The spray head of a window robot holds a bought swirl insert and aims its mist at the pane. Datum: the seat's face in the ABS chassis, z = 0, outward positive; x points toward the glass.

- Seat: a bore of 7 mm right through the wall, which is about 1.2 mm thick behind the face, with a flat at x = 2.95. In front, a recess 10 mm across.
- Insert: 3.2 mm across, 2.4 mm long, pushed in from outside; it makes a 50° cone of mist.
- The jet must dip 30° toward the glass.
- Supply: a soft hose of 2.5 mm bore from behind, at 1 bar.
- No turning in the seat, no leak into the body.
- 30,000 a year.

The jet leans 30° from the axis of the seat, so the insert's seat can't be moulded along the pull. Nor can the barb's ridge, which stands 0.2 mm proud of its stem: two slides form the barb. I mould the body in ABS with a blind water bore and drill the slanted seat for the insert afterwards; the drill also takes the gate away. ABS bonds well to a chassis of the same plastic, which closes the joint.

The insert's seat is 3.17 mm across, a 0.03 mm press for a 3.2 mm insert. That stretches the ABS by about 0.7%, and still holds the insert against the 0.8 N with which 1 bar pushes it. A seat of 3.1 mm would be too tight: it would keep the ABS stretched by over 2%, near its yield, and wet with cleaning water it would be likely to crack. A drill alone may cut 0.05 mm too wide and leave the insert loose, so a reamer finishes the seat. Its floor meets the water bore, which is a little over 1 mm wide. The head is 9.6 mm across and 3 mm high, with a hollowed face, and sits in the recess with 0.2 mm all round. Behind it a 6.9 mm spigot has a flat at x = 2.9, so it can go in only with the jet toward the glass. A barb of 3 mm with a 3.4 mm ridge holds the hose.

The model, in FreeCAD:

```python
"""Nozzle."""

import FreeCAD as App
import Part
from FreeCAD import Vector
from math import radians, tan

NOZZLE_D = 9.6
BARB_D = 3
BARB_RIDGE_D = 3.4
BARB_BORE = 1.3
BARB_L = 5.5


def section(*corners):
    """Half a section (radius, z) to revolve."""
    points = [Vector(x, 0, z) for x, z in corners]
    return Part.Face(Part.makePolygon(points + points[:1]))


def revolved(face):
    """A half section turned all the way about Z."""
    return face.revolve(Vector(0, 0, 0), Vector(0, 0, 1), 360)


def nozzle_flat(play=0.0):
    """The flat that turns the jet toward the glass"""
    return Part.makeBox(5 - (2.9 + play), 8, 4, Vector(2.9 + play, -4, -4))


def barb(d=BARB_D, ridge_d=BARB_RIDGE_D, length=BARB_L):
    """Corners of the barb's half section, from the nozzle's back down to its free end."""
    return [(d / 2, NOZZLE_BACK), (d / 2, NOZZLE_BACK - 0.6 * length), (ridge_d / 2, NOZZLE_BACK - 0.6 * length),
            (0.45 * d, NOZZLE_BACK - length), (0, NOZZLE_BACK - length)]


NOZZLE_TIP = 3
NOZZLE_BACK = -2.2
JET_DIP = 30
SWIRL_SEAT_D = 3.17  # reamed, for a press of 0.03 on the swirl insert
JET = App.Placement(Vector(0.1, 0, -0.2), App.Rotation(Vector(0, 1, 0), JET_DIP))  # at the floor of the swirl insert's seat


def nozzle_bore():
    root = NOZZLE_BACK - BARB_L
    length = JET.Base.z - root
    tip_r = (BARB_BORE - 0.25) / 2
    return Part.makeCone(tip_r + length * tan(radians(0.6)), tip_r, length, Vector(0, 0, root))


drilled = True

r, seat = NOZZLE_D / 2, SWIRL_SEAT_D / 2
nozzle = revolved(section((0, NOZZLE_TIP - 0.4), (1.4, NOZZLE_TIP - 1.2), (2, NOZZLE_TIP - 1.2), (3.2, NOZZLE_TIP),
                          (r - 0.1, NOZZLE_TIP), (r, 0), (3.45, 0), (3.42, -1.6), (3.1, NOZZLE_BACK), *barb()))
rim = [e for e in nozzle.Edges if isinstance(e.Curve, Part.Circle) and abs(e.Curve.Radius - (r - 0.1)) < 1e-6]
nozzle = nozzle.makeFillet(0.8, rim)
nozzle = nozzle.cut(nozzle_flat()).cut(nozzle_bore())
if drilled:
    drill = revolved(section((0, -0.6 * seat), (seat, 0), (seat, 6), (0, 6)))
    nozzle = nozzle.cut(drill.transformed(JET.toMatrix()))

result = nozzle.removeSplitter()
Part.show(result)
```
